A clear window, 10,000 a year, protects the hands of a dial indicator from dust and fingers and also holds its scale ring down. It stands on that ring, which is the datum, inside a 38.2 mm seat in the turning bezel; an open ring of 0.8 mm wire, 38.1 mm in mean diameter and centred 2.5 mm up, presses on its edge with about 8 N. The scale's marks reach 17.9 mm radius, the long hand sweeps to 16.5 mm radius with its top 1 mm up, and its hub rises to 1.6 mm at the centre; the window may rise 6 mm at most.

Moulded acrylic gives a clear window with its rim in one piece. The rim is 38.1 mm across and 2.1 mm high, which puts its top just under the wire. Its skirt, 36 mm inside, stands on the scale ring outside the marks and passes the wire's force on to it.

A flat pane level with this rim would sit too low for the hub, so the window is domed. Its underside is 3 mm up at the centre, 1.4 mm above the hub, and still clears the hand's tip by 0.4 mm. The dome is 1.2 mm thick at the centre and rises to 4.2 mm.

The skirt has 1° of draft on each side and a 0.4 mm fillet inside, where it meets the dome. A flat on the rim, 18.6 mm from centre, takes the gate. It lies 0.5 mm clear of the bezel, so a gate stub can't jam in the seat, and the skirt is still 0.6 mm thick there.

The model, in FreeCAD:

```python
"""Crystal."""

from math import atan2, cos, radians, tan

import FreeCAD as App
import Part
from FreeCAD import Vector

EDGE, DRAFT = 0.2, 2
RIM_FILLET = 0.4
CRYSTAL_D, CRYSTAL_BORE, CRYSTAL_H = 38.1, 36, 2.1  # the crystal's skirt clamps the scale ring on its ledge
CRYSTAL_T, DOME, DOME_T, GATE_X = 1, 3, 1.2, 18.6  # a flat on the rim sinks the gate 0.5 mm clear of the bezel

inner, rim, lean = CRYSTAL_BORE / 2, CRYSTAL_D / 2, tan(radians(DRAFT / 2))
skirt = CRYSTAL_H - CRYSTAL_T


def arc_middle(top, x, z):
    """Middle of the arc that leaves (0, top) level and ends at (x, z)."""
    half = atan2(top - z, x)
    middle = x / (2 * cos(half))
    return Vector(middle, 0, top - middle * tan(half / 2))


under = Vector(inner - lean * skirt, 0, skirt)
over = Vector(inner + EDGE, 0, CRYSTAL_H)
under_top = Vector(0, 0, DOME)
over_top = Vector(0, 0, DOME + DOME_T)

under_arc = Part.Arc(under_top, arc_middle(DOME, under.x, under.z), under).toShape()
skirt_lines = Part.makePolygon([
    under,
    Vector(inner, 0, 0),
    Vector(rim - lean * CRYSTAL_H, 0, 0),
    Vector(rim, 0, CRYSTAL_H),
    over,
])
over_arc = Part.Arc(over, arc_middle(DOME + DOME_T, over.x, over.z), over_top).toShape()
axis_line = Part.makeLine(over_top, under_top)

profile = Part.Wire([under_arc] + skirt_lines.Edges + [over_arc, axis_line])
crystal = Part.Face(profile).revolve(Vector(0, 0, 0), Vector(0, 0, 1), 360)

skirt_edges = [e for e in crystal.Edges if all(abs(v.Z - skirt) < EDGE for v in e.Vertexes)]
crystal = crystal.makeFillet(RIM_FILLET, skirt_edges)

gate = Part.makeBox(CRYSTAL_T, CRYSTAL_D, CRYSTAL_D, Vector(GATE_X, -CRYSTAL_D / 2, -CRYSTAL_D / 2))

result = crystal.cut(gate)
Part.show(result)
```
